Behind the brushes of a floor robot, a yoke joins the squeegee to its swing arm. Distances are back from the arm's vertical pivot, heights from the floor.

- Arm: 42 mm wide over its bushes, top at 122 high. A 10 mm cross pin at 274 back, 105 high, lets the yoke tilt up 4.5 degrees.
- Lift cable: 2 mm, at 472 back on the centre line.
- Squeegee: held by knobs 230 mm to each side, 536 back, in two shoes that are welded on with their tops at 68 high. It slides off backward.
- Two brush motors, 86 mm across, stand 151 mm to each side, 378 back.
- A fixed post with a 51 mm rubber sleeve, 118 to 152 high, stands at 510 back. It must end the swing at 10 degrees each way.
- Squeegee weight 55 N, doubled for jolts.
- Always wet. 400 a year.

The yoke has to pass between two motors, surround a post and still reach wide. One folded sheet of 4 mm stainless 304 does all three and stands the wet.

A narrow neck runs between the motors, with two cheeks folded down over the arm. They are 43 mm apart inside and are reamed in line for the pin. The wide part starts only at about 458 mm from the pivot. The motors' farthest points lie at 450 mm, so they clear at any angle.

The sleeve runs in a curved slot whose ends stop the swing. The slot has 5 mm extra at the back, because it moves forward as the yoke tilts up.

At each side a post folds down, and its foot turns outward to carry the shoe. The posts stand outside the knobs and leave the way back free.

Beside the neck, the slot leaves two strips of sheet, together about 41 mm wide. With 55 N on each side at a 190 mm lever, the stress there is about 95 MPa.

The part in CadQuery (millimetres):

```python
"""Squeegee yoke. The slot round the fixed post's sleeve ends its swing.
y points back, and the arm's pivot is at y = -212; z is the height from the floor."""

import math
import cadquery as cq


def mirrored(corners):
    return [*corners, *((-c[0], *c[1:]) for c in corners[::-1])]


def round_edge(body, point, radius):
    """Fillet the edge whose middle is at the point."""
    return body.edges(cq.selectors.NearestToPointSelector(point)).fillet(radius)


SHEET = 4
PIVOT_Y, TAIL_CASTOR_Y = -212, 298
WINCH_Y = 258
SHROUD_Z = 118
CARRIER_Z = (22, 60)
SWING = 10
ARM_Z = (92, 122)
LIFT_AT = (62, 105)
YOKE_Z, YOKE_HALF, YOKE_R, YOKE_POST = 129, 25.5, (458, 558), (278, 272, 304)  # its posts: x, and the y of their edges
MOUNT_Z = CARRIER_Z[1] + SHEET
BUFFER = (51, SHROUD_Z, 152)  # rubber sleeve on the fixed post: its diameter, and the heights of its ends
SLOT_ROOM = 5  # behind the sleeve: the yoke's slot comes forward as the squeegee rises


def on_arc(radius, degrees):
    return (radius * math.sin(math.radians(degrees)), PIVOT_Y + radius * math.cos(math.radians(degrees)))


LIFT_EYE = (0, WINCH_Y + 2, YOKE_Z)

x, (post_x, y0, y1), ear = YOKE_HALF - 2 * SHEET, YOKE_POST, (LIFT_AT[0] - 15, 215)
post_x -= 2 * SHEET
reach = TAIL_CASTOR_Y - PIVOT_Y

# Flat sheet: corners (x, y) or (x, y, radius)
front = [(x, ear[0]), (x, ear[1] + 8), (40, PIVOT_Y + YOKE_R[0], 15), (*on_arc(YOKE_R[0] + 4, 15), 200), (post_x - 12, y0), (post_x, y0)]
corners = mirrored([*front, (post_x, y1), (190, y1 + 4, 100), (70, PIVOT_Y + YOKE_R[1], 200)])
sheet = cq.Workplane("XY", origin=(0, 0, YOKE_Z - SHEET))
plate = sheet.polyline([c[:2] for c in corners]).close().extrude(SHEET)
for u, v, *radius in corners:
    if radius:
        plate = round_edge(plate, (u, v, YOKE_Z - SHEET / 2), radius[0])

# Slot round the sleeve
swing = SWING - 0.17
slot = (
    sheet.moveTo(*on_arc(reach, -swing))
    .threePointArc(on_arc(reach, 0), on_arc(reach, swing))
    .lineTo(*on_arc(reach + SLOT_ROOM, swing))
    .threePointArc(on_arc(reach + SLOT_ROOM, 0), on_arc(reach + SLOT_ROOM, -swing))
    .close()
    .offset2D((BUFFER[0] + 3) / 2)
    .extrude(SHEET)
)

# Cheeks, folded down on both sides of the arm
cheeks = (
    cq.Workplane("YZ")
    .polyline([(ear[0], YOKE_Z), (ear[0], ARM_Z[0]), (100, ARM_Z[0]), (ear[1], 104), (ear[1], YOKE_Z)])
    .close()
    .extrude(YOKE_HALF, both=True)
)
cheeks = round_edge(cheeks, (0, ear[0], ARM_Z[0]), 8)
cheeks = round_edge(cheeks, (0, ear[1], 104), 4)
cheeks = cheeks.edges("|Y and >Z").fillet(2 * SHEET)
inside = (
    cq.Workplane("XY", origin=(0, ear[0], ARM_Z[0]))
    .box(2 * (YOKE_HALF - SHEET), ear[1] - ear[0], YOKE_Z - SHEET - ARM_Z[0], centered=(True, False, False))
    .edges("|Y and >Z")
    .fillet(SHEET)
)
cheeks = cheeks.cut(inside)

# Posts, folded down and then out into a foot
outer_x, foot_z = YOKE_POST[0], MOUNT_Z + SHEET
inner_x, foot_end = outer_x - SHEET, outer_x + SHEET + 25
post = (
    cq.Workplane("XZ", origin=(0, y1, 0))
    .polyline([
        (post_x - SHEET, YOKE_Z),
        (outer_x, YOKE_Z),
        (outer_x, foot_z + SHEET),
        (foot_end, foot_z + SHEET),
        (foot_end, foot_z),
        (inner_x, foot_z),
        (inner_x, YOKE_Z - SHEET),
        (post_x - SHEET, YOKE_Z - SHEET),
    ])
    .close()
    .extrude(y1 - y0)
)
for u, w, radius in [
    (outer_x, YOKE_Z, 2 * SHEET),
    (inner_x, YOKE_Z - SHEET, SHEET),
    (outer_x, foot_z + SHEET, SHEET),
    (inner_x, foot_z, 2 * SHEET),
]:
    post = round_edge(post, (u, (y0 + y1) / 2, w), radius)

lift_bore = cq.Workplane("YZ", origin=(-YOKE_HALF, *LIFT_AT)).circle(10.1 / 2).extrude(2 * YOKE_HALF)
eye_bore = cq.Workplane("XY", origin=LIFT_EYE).circle(4.5 / 2).extrude(-SHEET)

yoke = (
    plate.cut(slot)
    .union(cheeks)
    .union(post)
    .union(post.mirror("YZ"))
    .cut(lift_bore)
    .cut(eye_bore)
)

result = yoke
```
